At the tip of a wafer robot, the fork's base plate is aimed by a cam and then has to be clamped so that it keeps its angle. Design the piece that goes on top and does the clamping.

From the wrist's axis, y forward: the base is 84 mm wide, starts at y −35 and has oversize holes, 5.5 mm, for eight M4 screws at x ±24 and ±36, y ±28. The threads are in the plate beneath it. The fork's locating pins stand at (±30,60).

The aiming cam's hexagon, 10 mm across flats and 3 mm high, stands on the base. It turns about an M3 cap screw at (−29,0), 0.5 mm off its own centre, and the screw's head, 3 mm high, sits on top of it. It must be turned with a tube spanner while this screw and the eight are slack. Fork and wafer, 1 kg, hang at y 308. Clean-room duty; 200 a year.

An M4 cap head is 7 mm wide, so on a 5.5 mm hole it would have only a thin ring to bear on, and less with the base off centre. This plate covers those holes with 4.5 mm ones and spreads the screws' force over the base.

It is flat, so it is laser-cut from 6061 sheet with no machining after. At 5 mm thick it spreads each screw's force over a patch some 13 to 17 mm across. Between screws that stand up to 56 mm apart it hardly presses, but the friction that holds the angle depends on the force, not on the area.

It matches the base's 84 mm width and starts flush with its rear edge. It ends at y 35, well behind the fork's pins. The front corners are cut off by 4 mm.

A 16 mm hole over the cam leaves at least 1.7 mm round the hexagon's corners for the spanner's wall. The aim can be set with this plate in place, then locked by the eight screws. The hexagon lies below the plate's top face; the head of the cam's screw stands 1 mm above it.

The part in build123d (millimetres):

```python
"""Fork holder."""

from build123d import *

def grid(xs, ys):
    return [(x, y) for x in xs for y in ys]


def both(size, middle=0):
    return middle - size, middle + size


CLEARANCE = {2: 2.4, 3: 3.4, 4: 4.5, 5: 5.5, 6: 6.6}
HAND_W = 84
HAND_BACK = 35
HAND_T = 5
HAND_CORNER = 4
HAND_SCREWS = grid(both(36) + both(24), both(28))
FORK_CAM = (-29, 0)
FORK_CAM_ACCESS = 16
WAYS = {"+X": (1, 0, 0), "-X": (-1, 0, 0), "+Y": (0, 1, 0), "-Y": (0, -1, 0), "+Z": (0, 0, 1), "-Z": (0, 0, -1)}
HANGING = (Align.CENTER, Align.CENTER, Align.MAX)


def spots(way, points, level=0):
    """Places on the face at that level which looks that way; a point gives the two other coordinates."""
    k = "XYZ".index(way[1])
    return [Plane((*p[:k], level, *p[k:]), (0, 1, 0) if k == 0 else (1, 0, 0), WAYS[way]).location for p in points]


def slab(xs, ys, zs, mode=Mode.ADD):
    with Locations((min(xs), min(ys), min(zs))):
        Box(*(abs(b - a) for a, b in (xs, ys, zs)), align=Align.MIN, mode=mode)


def drilled(places, diameter, depth):
    with Locations(*places):
        Cylinder(diameter / 2, depth, align=HANGING, mode=Mode.SUBTRACT)


def hand_plate(front):
    with BuildPart() as plate:
        slab(both(HAND_W / 2), (-HAND_BACK, front), (0, HAND_T))
        chamfer(plate.edges().filter_by(Axis.Z).group_by(Axis.Y)[-1], HAND_CORNER)
    return plate.part


with BuildPart() as plate:
    add(hand_plate(HAND_BACK))
    drilled(spots("-Z", HAND_SCREWS), CLEARANCE[4], HAND_T)
    drilled(spots("-Z", [FORK_CAM]), FORK_CAM_ACCESS, HAND_T)

result = plate.part
```
